The head of a home robot turns 60° each way on this part, which also leads six cables up into it, with plugs of up to 8 × 4.2 mm and a nylon liner about 0.7 mm thick. Heights are taken from the top of the upper bearing: two 6804 bearings (20 mm bore), with a 4 mm spacer between them, fill the 18 mm below; a 40-tooth gear with a 24 mm bore lies from 13.5 to 19.5 mm above and is held by three M3 screws on a 17.5 mm radius; a 32 mm opening in the shoulders surrounds the part at about 38 mm; and the head's yoke sits at 55.5 mm on four M3 screws at a 10.5 mm radius, with a ring of 28.6 mm bore that reaches about 8 mm down round the part. Somebody may lean on the head with 200 N, 40 mm off the axis, and the yearly need is 200.

Bearings, gear and head must share one axis, so I turn the whole neck from one aluminium bar, 77 mm long. Its 14 mm bore leaves about 12.5 mm inside the liner, enough for a plug to pass beside cables that are already there.

The 20 mm journal carries both bearings. A shoulder rests on the upper one, and a circlip groove below the lower one holds the neck down. Above the shoulder, a 23.95 mm seat centres the gear, which slides up from below against a 42 mm flange with its three screw holes.

The upper part is 28 mm across. It clears the shoulders by 2 mm and leaves a 7 mm wall, in the middle of which the yoke's screws are tapped 8 mm deep.

The lean bends the journal with 200 × 0.04 = 8 N m. With a section modulus of 597 mm³ that is 13 MPa, far below the alloy's yield.

CAD program (CadQuery, mm):

```python
"""Neck. Hollow for the head's cables. Origin on the upper bearing."""

import math
import cadquery as cq


def polar(radius, *angles):
    return [(radius * math.cos(math.radians(a)), radius * math.sin(math.radians(a))) for a in angles]


CLEAR = {2.2: 2.5, 2.9: 3.2, 3: 3.4, 3.5: 4, 4: 4.5, 5: 5.5}  # clearance holes
LEAD = 0.5  # lead-in chamfers
SLIP = 0.05  # play of a turned pilot
SEAT = 0.01
NECK_Z = 666.5
BEARING = (20, 32, 7, 23.8)  # 6804
JOURNAL_D = BEARING[0] + SEAT  # k5
SPACER_H = 4
STACK = 2 * BEARING[2] + SPACER_H
GROOVE_D, GROOVE_W, JOURNAL_END = 19, 1.3, 3.5  # DIN 471 20
SHOULDER_D, TRUNK_D = 24, 28
HORN_TOP = 13.5
GEAR_T = 6
GEAR_AT = HORN_TOP
GEAR_SCREWS = polar(17.5, 0, 90, 270)
NECK_FLANGE_D, NECK_FLANGE_T, NECK_BORE, NECK_TAP = 42, 3, 14, 8
NECK_TOP = 722
YOKE_SCREWS = polar(10.5, 45, 135, 225, 315)


def turned(profile):
    """A half section revolved about Z, from (diameter, z) or (diameter, z, chamfer)."""
    points = [cq.Vector(p[0] / 2, p[1]) for p in profile]
    outline = []
    for k, p in enumerate(points):
        cut = profile[k][2] if len(profile[k]) > 2 else 0
        outline += [p + (q - p).normalized() * cut for q in (points[k - 1], points[(k + 1) % len(points)])] if cut else [p]
    return cq.Workplane("XZ").polyline([(p.x, p.y) for p in outline]).close().revolve(360, (0, 0), (0, 1))


def drilled(diameter, depth):
    """A blind hole from z = 0 down, with the drill's point."""
    return turned([(0, 0), (diameter, 0), (diameter, -depth), (0, -depth - 0.3 * diameter)])


def circlip_groove(z):
    return cq.Workplane("XY", origin=(0, 0, z)).circle(GROOVE_D).circle(GROOVE_D / 2).extrude(GROOVE_W)


def neck_profile():
    flange = GEAR_AT + GEAR_T
    return [(JOURNAL_D, -STACK - JOURNAL_END, LEAD), (JOURNAL_D, 0), (SHOULDER_D - SLIP, 0, 0.3), (SHOULDER_D - SLIP, flange), (NECK_FLANGE_D, flange, LEAD),
            (NECK_FLANGE_D, flange + NECK_FLANGE_T, LEAD), (TRUNK_D, flange + NECK_FLANGE_T), (TRUNK_D, NECK_TOP - NECK_Z, LEAD)]


part = turned([(NECK_BORE, -STACK - JOURNAL_END, LEAD), *neck_profile(), (NECK_BORE, NECK_TOP - NECK_Z, LEAD)])
part = part.cut(circlip_groove(-STACK - GROOVE_W))
part = (
    part.copyWorkplane(cq.Workplane("XY", origin=(0, 0, NECK_TOP - NECK_Z)))
    .pushPoints(GEAR_SCREWS)
    .hole(CLEAR[3])
    .pushPoints(YOKE_SCREWS)
    .hole(3, NECK_TAP)
)
for x, y in YOKE_SCREWS:
    part = part.cut(drilled(2.5, NECK_TAP + 2).translate((x, y, NECK_TOP - NECK_Z)))

result = part
```
